- Frames and guards the edge of a round glass table top outdoors. Heights run down from the frame's top face, radii from the table's axis.
- Glass: 886 mm across, 5 mm thick, upper face at 3.7 mm, put in from below. An L-shaped sponge strip (7 wide, 5 high) lies 3 mm thick over the glass, squeezed to 2.2, and 2 mm beside it.
- Four legs, 90 degrees apart. At each, a 62 mm wide plate supports the frame from below at 25.2 mm. A moulded hood bears 4.5 mm above that plate; its 2 mm deep hook lies outside radius 446.6, and its 9.7 mm wide key must stop the top from turning.
- Eight springs hang from the same feature as the hoods and steady themselves against the inside wall at radius 448.5.
- A 250 N hand may lean anywhere on it.
- Room: 960 mm across, 40 mm deep.
- 50,000 a year.

One section has to hold the sponge, carry the hoods and springs, and still let the glass in from below. An aluminium 6063 extrusion does this in one piece. It is rolled soft to a hoop, butt welded, sized, aged to T6, notched and powder coated.

The 12 mm flange laps the glass by 5 mm. Behind the sponge the wall thickens from 1.5 to 4 mm, which brings the seat to radius 446 and leaves 3 mm round the glass. Further down, a 2 mm thick bead reaches in to radius 445, so the glass passes it with 2 mm a side. The bead rests on the leg plates. A lip on its edge, 1.3 mm thick and 2.5 mm high, gives hoods and springs something to hook behind.

Four notches, 10 mm wide, take the keys. The wall runs down to 30 mm and hides the plates. The top outer edge has a 4 mm radius for the hands.

The part in OpenSCAD (millimetres):

```openscad
// Rim.

$fn = 96;
RIM_FN = 360;  // facets around the hoop
EPS = 0.1;

HEIGHT = 720;
TOP_R = 450;
LEG_ANGLES = [0, 90, 180, 270];
RIM_H = 30;
RIM_FLANGE = 12;
RIM_EDGE_R = 4;
RIM_WALL = 1.5;
SEAT_WALL = 4;  // the wall is thicker behind the cushion, which centres the glass
SEAT_H = 6.5;
BEAD = 5;  // a ledge inside the wall, measured from the outside of the rim
BEAD_T = 2;
LIP_W = 1.3;  // stands on the bead's edge
LIP_H = 2.5;
NOTCH_W = 10;  // in the bead, at each leg
NOTCH_R = 2;
WALL_R = TOP_R - RIM_WALL;
SEAT_R = TOP_R - SEAT_WALL;
BEAD_R = TOP_R - BEAD;
LIP_R = BEAD_R + LIP_W;
LIP_TOP = BEAD_T + LIP_H;  // above the bead's underside
GLASS_T = 5;
CUSHION_TOP = 3;
CUSHION_SQUEEZE = 0.8;
GLASS_TOP = HEIGHT - RIM_WALL - CUSHION_TOP + CUSHION_SQUEEZE;
GLASS_Z = GLASS_TOP - GLASS_T;
LEG_D = 24;
LEG_WALL = 1.5;
BUMPER_GAP = 3;  // between arm and glass
ARM_Z = GLASS_Z - BUMPER_GAP - LEG_D / 2;
FLAT_T = 2 * LEG_WALL;
BEAD_Z = ARM_Z - FLAT_T / 2;  // the leg's upper end, pressed flat to FLAT_T, and the rim's bead lie side by side on the leg's plate
CLIP_PLAY = 0.3;  // to the rim's wall and bead

// Points of a quarter arc that rounds a square corner, counterclockwise from angle a
function fillet(corner, r, a) =
    let (
        steps = ceil(6 * sqrt(r)),
        centre = corner - r * [cos(a) - sin(a), sin(a) + cos(a)]
    )
    [for (i = [0 : steps]) centre + r * [cos(a + 90 * i / steps), sin(a + 90 * i / steps)]];

// x outward from the table's axis, y up from the rim's top
module rim_section() {
    tip = TOP_R - RIM_FLANGE;
    bead = BEAD_Z - HEIGHT;
    polygon(concat(
        fillet([tip, 0], 1, 90),
        [
            [tip, -RIM_WALL],
            [SEAT_R, -RIM_WALL],
            [SEAT_R, -SEAT_H],
            [WALL_R, RIM_WALL - SEAT_WALL - SEAT_H],
            [WALL_R, bead + BEAD_T],
            [LIP_R, bead + BEAD_T],
            [LIP_R, bead + LIP_TOP]
        ],
        fillet([BEAD_R, bead + LIP_TOP], 0.4, 90),
        fillet([BEAD_R, bead], 0.4, 180),
        [[WALL_R, bead]],
        fillet([WALL_R, -RIM_H], 0.7, 180),
        fillet([TOP_R, -RIM_H], 0.7, 270),
        fillet([TOP_R, 0], RIM_EDGE_R, 0)
    ));
}

// The hoop is the top's frame: the legs are clamped to its bead. Its dressed butt weld is drawn as unbroken metal
module rim() {
    rotate_extrude($fn = RIM_FN)
        rim_section();
}

module notches() {
    for (angle = LEG_ANGLES)
        rotate(angle)
            translate([WALL_R - CLIP_PLAY - NOTCH_W / 2, 0, BEAD_Z - HEIGHT - EPS])
                linear_extrude(LIP_TOP + 2 * EPS)
                    offset(r = NOTCH_R)
                        square(NOTCH_W - 2 * NOTCH_R, center = true);
}

difference() {
    rim();
    notches();
}
```
